Floor plate of a small indoor driverless vehicle, 130 kg laden. Datum: plate centre, underside; y forward; mm.

- Surrounding wall, inside 382 x 602 with bowed ends, lowered over it; it must rest on the plate beside the wheels, at x ±191 to ±193.
- Drive wheels Ø150 x 40 at x ±155, axle 50 below, rising 5.4.
- Motor plugs and leads rise 3 above the underside: x ±51, y −83 to −160.
- Standing on it: posts 25 square (±105, ±87.5); scanner stand, tabs 4 x 30 (±68, 240); battery guides and cable post, tabs 12 x 6 (±82.5, 55/−135), (20, 107.5/−187.5), (0, −246.8); battery 140 wide, M5 (±50, 104/−184); sounder, M4 (±41, −265).
- Hanging from it: shaft hanger, 900 N, M6 (±48, 88/132), dowels 4 (±36, 110); castor channels, tabs 30 x 5 (±116, −148.5/−247.5); stops, M6 (±118, 221/−42).
- Lift screws M10 (±140, 200); grommets Ø30 (±33, −235).
- 200 a year.

Everything meets at this plate, so it has to place its neighbours as well as carry them. I cut it by laser from 6 mm S235. Each post or tab gets its own opening with 0.2 mm a side, and so locates itself for welding. At 6 mm the M6 threads are one diameter deep, and they are tapped while the plate is still flat.

The outline is 381 x 601 mm, which leaves the wall 0.5 mm a side to slide down. Four ears beside the wheels reach out to x ±193, and the wall stands on them.

The wheel wells are 144 mm long. A wheel risen by 5.4 mm is 121 mm long at the underside, so about 12 mm stay free at each end. A window 116 mm wide, from y −174 to 20, lets the motors' plugs and leads rise. The 140 mm battery still bears on 12 mm at each side of it. A second window lies under the scanner.

The part in CadQuery (millimetres):

```python
"""Base plate. All that is welded to it stands in a slot or window, and the tub wall rests on its four ears."""

import math
import cadquery as cq

SKIN = 1.5
SHEET = 2
LUG_T = 4
HEAVY = 5
PLATE = 6
TUBE = 25
TUBE_R = 3
SEAM = 0.2  # a side, between an opening and its post or tab, and between an ear and the wall beside it
RING_GAP = 0.5  # a side, where a ring that is already welded shut slides over its mate: 3 to spare in its girth
RIVET_HEAD_T = 1
DOWEL_SLIP = 4.1
TAB_W = 30
HALF_W, HALF_L, END_R, CORNER_R = 196, 310, 330, 50
LAND = 3  # a straight between corner and bow
END_ANGLE = math.degrees(math.asin((HALF_W - CORNER_R) / math.hypot(END_R - CORNER_R, LAND)) - math.atan2(LAND, END_R - CORNER_R))
TUB_INSET = SKIN + RING_GAP + RIVET_HEAD_T
TUB_SHORTER = 4
WELL_X, WELL_HALF, LEDGE_Y = 131, 72, 84
WINDOWS = [(116, -174, 20), (96, 152, 275)]  # width, from y to y: over the motors, under the scanner
CASTOR_X = 116
CASTOR_Y = 198
CASTOR_BRIDGE_W = 104
UPRIGHT_X, UPRIGHT_Y = 105, 87.5
GEARBOX_X = 124
ELBOW_DEPTH = 91
MOTOR_X = GEARBOX_X - ELBOW_DEPTH
ROCKER_Y = 110
BUMP_X = 118
BUMP_LEVERS = (111, -152)
HANGER_SCREWS = [(sx * 48, ROCKER_Y + sy * 22) for sx in (1, -1) for sy in (1, -1)]
HANGER_DOWELS = [(s * 36, ROCKER_Y) for s in (1, -1)]
LIFT_X = 140
LIFT_Y = 200
LIFT_D = 10
BATTERY_W = 140
BATTERY_L = 270
BATTERY_Y = -40
BATTERY_EAR = 18
BATTERY_SCREWS = [(x, BATTERY_Y + s * (BATTERY_L + BATTERY_EAR) / 2) for x in (-50, 50) for s in (-1, 1)]
BATTERY_KEY_X = 20
GUIDE_L = 24
GUIDE_TAB = 12
GUIDE_PLAY = 0.5
GUIDE_Y = 95
SCANNER_Y = 240
STAND_W = 140
RISER_Y = -235
GROMMETS = [(MOTOR_X, RISER_Y), (-MOTOR_X, RISER_Y)]
CLIP_T = 0.8
CLIP_RUBBER = 1.5
BRACKET_SCREW = 18
SOUNDER_Y = -283
SOUNDER_BRACKET_W = 100
LEAD_CLIP_D = 13
BASE_GROMMET_D = 30
LEAD_CLIP_AXIS = LEAD_CLIP_D / 2 + CLIP_RUBBER + CLIP_T
POST_Y = RISER_Y - LEAD_CLIP_AXIS
SIDES = (1, -1)  # right, left
CORNERS = [(1, 1), (1, -1), (-1, 1), (-1, -1)]


def plan(inset=0, shorter=0):
    """The body seen from above: straight sides, round corners, bowed ends."""
    a = math.radians(END_ANGLE)
    out, along = cq.Vector(math.sin(a), math.cos(a)), cq.Vector(math.cos(a), -math.sin(a))
    radius, nose = CORNER_R - inset, cq.Vector(0, HALF_L - shorter - inset)
    bow = nose + (out - cq.Vector(0, 1)) * (END_R - inset)
    land = bow + along * LAND
    side = land + (cq.Vector(1, 0) - out) * radius
    return (
        cq.Workplane("XY")
        .moveTo(-bow.x, bow.y)
        .threePointArc((0, nose.y), (bow.x, bow.y))
        .lineTo(land.x, land.y)
        .radiusArc((side.x, side.y), radius)
        .lineTo(side.x, -side.y)
        .radiusArc((land.x, -land.y), radius)
        .lineTo(bow.x, -bow.y)
        .threePointArc((0, -nose.y), (-bow.x, -bow.y))
        .lineTo(-land.x, -land.y)
        .radiusArc((-side.x, -side.y), radius)
        .lineTo(-side.x, side.y)
        .radiusArc((-land.x, land.y), radius)
        .close()
    )


def rounded(points, width, length, radius):
    """Plugs for openings with round corners."""
    return cq.Workplane("XY").pushPoints(points).rect(width, length).extrude(PLATE).edges("|Z").fillet(radius)


SOUNDER_SCREWS = [(s * (SOUNDER_BRACKET_W / 2 - 9), SOUNDER_Y + BRACKET_SCREW) for s in SIDES]
GUIDES = [(sx * (BATTERY_W / 2 + GUIDE_PLAY + GUIDE_L / 2), BATTERY_Y + sy * GUIDE_Y) for sx, sy in CORNERS]
KEYS = [(BATTERY_KEY_X, BATTERY_Y + s * (BATTERY_L / 2 + GUIDE_PLAY + GUIDE_L / 2)) for s in SIDES]
BUMP_STOPS = [(s * BUMP_X, ROCKER_Y + lever) for s in SIDES for lever in BUMP_LEVERS]
LIFTS = [(s * LIFT_X, LIFT_Y) for s in SIDES]
UPRIGHTS = [(sx * UPRIGHT_X, sy * UPRIGHT_Y) for sx, sy in CORNERS]
HOLES = [
    (LIFT_D, LIFTS),
    (6, HANGER_SCREWS + BUMP_STOPS),
    (5, BATTERY_SCREWS),
    (4, SOUNDER_SCREWS),
    (DOWEL_SLIP, HANGER_DOWELS),
    (BASE_GROMMET_D, GROMMETS),
]

ears = cq.Workplane("XY").rect(2 * (HALF_W - TUB_INSET), 2 * (LEDGE_Y - SEAM)).extrude(PLATE)
plate = (
    plan(TUB_INSET + SHEET + RING_GAP, TUB_SHORTER)
    .extrude(PLATE)
    .union(ears)
    .cut(rounded([(s * (WELL_X + 50), 0) for s in SIDES], 100, 2 * WELL_HALF, 10))
)
for width, rear, front in WINDOWS:
    plate = plate.cut(rounded([(0, (rear + front) / 2)], width, front - rear, 12))

plate = (
    plate.cut(rounded(UPRIGHTS, TUBE + 2 * SEAM, TUBE + 2 * SEAM, TUBE_R))
    .pushPoints([(sx * CASTOR_X, sy * (CASTOR_BRIDGE_W - HEAVY) / 2 - CASTOR_Y) for sx, sy in CORNERS])
    .rect(TAB_W + 2 * SEAM, HEAVY + 2 * SEAM)
    .cutBlind(PLATE)
    .pushPoints([(s * (STAND_W - LUG_T) / 2, SCANNER_Y) for s in SIDES])
    .rect(LUG_T + 2 * SEAM, TAB_W + 2 * SEAM)
    .cutBlind(PLATE)
    .pushPoints([*GUIDES, (0, POST_Y - PLATE / 2)])
    .rect(GUIDE_TAB + 2 * SEAM, PLATE + 2 * SEAM)
    .cutBlind(PLATE)
    .pushPoints(KEYS)
    .rect(PLATE + 2 * SEAM, GUIDE_TAB + 2 * SEAM)
    .cutBlind(PLATE)
)
for d, points in HOLES:
    plate = plate.pushPoints(points).circle(d / 2).cutBlind(PLATE)

result = plate
```
